Four steering servos stand back to back round the axis of an underwater vehicle's dry tail, 90° apart, and one piece must hold them against a tooth push of 117 N each while letting every gear mesh be set; 25 a year. It hangs behind a flat plate with four M3 clearance holes on a 17 mm radius, midway between the servos' directions, and the output axes lie 66 mm behind that plate, each 20 mm ahead of the axis of the fin gear that it drives. Each servo's body is 15 x 35 mm, with its output 7.5 mm from the aft end; it reaches from 9.5 mm off the vehicle's axis outward, with 49 mm long ears whose undersides are at 30.5 mm and whose screws are 43 mm apart lengthwise and 9.5 mm across, in lengthwise slots that let the ears slide 0.5 mm each way. Its lead, three 1.1 mm cores side by side, leaves the front end 14 mm from the vehicle's axis. The whole must stay within 39 mm of the axis and end 88 mm behind the plate.

Four pockets facing four ways, with slots in their ends, would take many set-ups on a mill. Powder printing in PA12 makes them in one piece, so the servos keep their places to each other.

Each servo drops into a pocket 15.5 mm wide and 36 mm long, which lets it slide 0.5 mm each way. A set screw in the front wall pushes it to the right mesh and then keeps the gears from parting; the ear screws clamp it sideways. Pocket floors are 9.2 mm from the axis, and neighbouring corners still keep about 2 mm of nylon between them.

The blocks are 20 mm wide and end 82 mm behind the plate. Four 10 mm posts run forward to it and hold M3 inserts, as the set screws' holes do, because threads cut in nylon wear when they are adjusted. An open slot 3.8 mm wide lets each lead drop between its two front ear screws.

The part in CadQuery (millimetres):

```python
"""Servo holder."""

import cadquery as cq

SHOULDER_Y = 1026
FIN_Y = 1112
FIN_CLOCKS = (45, 135, 225, 315)
GEAR_MODULE = 0.8
GEAR_TEETH = 30
PINION_TEETH = 20
SERVO_Y = FIN_Y - GEAR_MODULE * (GEAR_TEETH + PINION_TEETH) / 2
SERVO_L, SERVO_W, SERVO_AX, SERVO_EARS, SERVO_HOLES = 35, 15, 7.5, 49, 43
SERVO_R = (9.5, 30.5, 38.5)
SERVO_MID = SERVO_Y - SHOULDER_Y + SERVO_AX - SERVO_L / 2
SERVO_LEAD_R, SERVO_LEAD_W, SERVO_HOLE_X = 14, 3.8, 4.75  # the lead drops down a slot between the ear's two screws
SERVO_SET, MESH_SCREW_AT = 0.5, (-5.5, 17.5)  # a set screw shifts each servo this far each way, to a gauge, and takes the teeth's push
HOLDER_POST_R = 17
ON = (True, True, False)


def drill(d, depth):
    """A drilled hole with its pointed end, down from the origin."""
    return (
        cq.Workplane("XZ")
        .polyline([(0, 0), (d / 2, 0), (d / 2, -depth), (0, -depth - 0.3 * d)])
        .close()
        .revolve(360, (0, 0, 0), (0, 1, 0))
        .val()
    )


def turned(piece, clock):
    """A piece turned to a clock angle."""
    return piece.rotate((0, 0, 0), (0, 1, 0), -clock)


arm = cq.Workplane("XY", origin=(0, SERVO_MID, 0)).box(SERVO_W + 5, SERVO_EARS + 3, SERVO_R[1], centered=ON)
pocket = cq.Workplane("XY", origin=(0, SERVO_MID, SERVO_R[0] - 0.3)).box(
    SERVO_W + 0.5, SERVO_L + 2 * SERVO_SET, SERVO_R[1], centered=ON
)
# open slots for the leads
lead_slot = cq.Workplane("XY", origin=(0, SERVO_MID - SERVO_HOLES / 2, SERVO_LEAD_R - 3)).box(
    SERVO_LEAD_W, 12, SERVO_R[1], centered=ON
)
screw = drill(1.7, 8.2)
servo_screws = (
    cq.Workplane("XY", origin=(0, SERVO_MID, SERVO_R[1]))
    .rarray(2 * SERVO_HOLE_X, SERVO_HOLES, 2, 2)
    .eachpoint(lambda place: screw.moved(place), useLocalCoordinates=True)
)
mesh_screw = (
    cq.Workplane("XZ", origin=(0, SERVO_MID - (SERVO_EARS + 3) / 2, 0))
    .center(*MESH_SCREW_AT)
    .circle(2)
    .extrude(-9.5)
)
posts = cq.Workplane("XZ").polarArray(HOLDER_POST_R, 0, 360, 4).circle(5).extrude(-36)
post_holes = cq.Workplane("XZ").polarArray(HOLDER_POST_R, 0, 360, 4).circle(2).extrude(-9.5)

holder = turned(arm, FIN_CLOCKS[0])
for clock in FIN_CLOCKS[1:]:
    holder = holder.union(turned(arm, clock))
holder = holder.union(posts)
for clock in FIN_CLOCKS:
    for tool in (pocket, lead_slot, servo_screws, mesh_screw):
        holder = holder.cut(turned(tool, clock))
holder = holder.cut(post_holes)

result = holder
```
